Each dry bay of a steel buoy hull is reached through a bolted cover on deck, and this part is the seat for that cover. The cover is 540 mm across and 8 mm thick, held by sixteen M12 x 25 bolts on a 490 mm circle over a gasket squeezed to 2.5 mm. The seat is joined to a 4 mm deck that is a shallow cone, falling about 4 mm at the seat's two sides. A technician needs at least 400 mm clear to work through. Waves wash over it, and no water may reach the bay, not even along a bolt. We need 80 a year.

Sixteen through-threads would be sixteen possible leaks, so the threads are blind. That sets the thickness. The bolts reach 14.5 mm below the gasket, the thread is 17.3 mm deep and the drilling 20 mm, and a 25 mm plate leaves 5 mm under the drilled depth.

The part is a plain ring, 540 mm outside and 450 mm inside, plasma cut from S235 plate, then drilled and tapped. Its solid 45 mm width keeps 14 mm between thread and bore, and gives the gasket a flat seat on both sides of the bolts.

The ring is let into the deck rather than laid on it. Its depth also covers the deck's fall: with the top 18 mm above the deck, the foot lies 7 mm below the surface. At the two sides the underside of the curved plate hangs about 0.7 mm below the foot, but some 3.3 mm of its 4 mm edge still meets the ring's side, so it can be welded all round.

The part in FreeCAD (millimetres):

```python
"""Manhole flange. A solid ring that is let into the deck and welded all round; its threads are blind, so that none leaks into the bay."""

import math
import FreeCAD as App
import Part
from FreeCAD import Vector


def sin(angle):
    return math.sin(math.radians(angle))


def cos(angle):
    return math.cos(math.radians(angle))


def polar(r, azimuth):
    return r * cos(azimuth), r * sin(azimuth)


cover_d = 540
flange_t, flange_bore, flange_thread, flange_drilled = 25, 450, 17.3, 20
cover_bolt_circle, cover_bolts = 490, 16
cover_bolt_spots = [polar(cover_bolt_circle / 2, (k + 0.5) * 360 / cover_bolts) for k in range(cover_bolts)]


def holes(d, places, depth):
    """Holes that reach that depth to both sides of their places."""
    return [Part.makeCylinder(d / 2, 2 * depth, p - Vector(0, 0, depth)) for p in places]


flange = Part.makeCylinder(cover_d / 2, flange_t)
flange = flange.cut(Part.makeCylinder(flange_bore / 2, flange_t + 2, Vector(0, 0, -1)))
mouths = [Vector(*p, flange_t) for p in cover_bolt_spots]
flange = flange.cut(holes(12, mouths, flange_thread))
flange = flange.cut(holes(10.2, mouths, flange_drilled))

result = flange.removeSplitter()
Part.show(result)
```
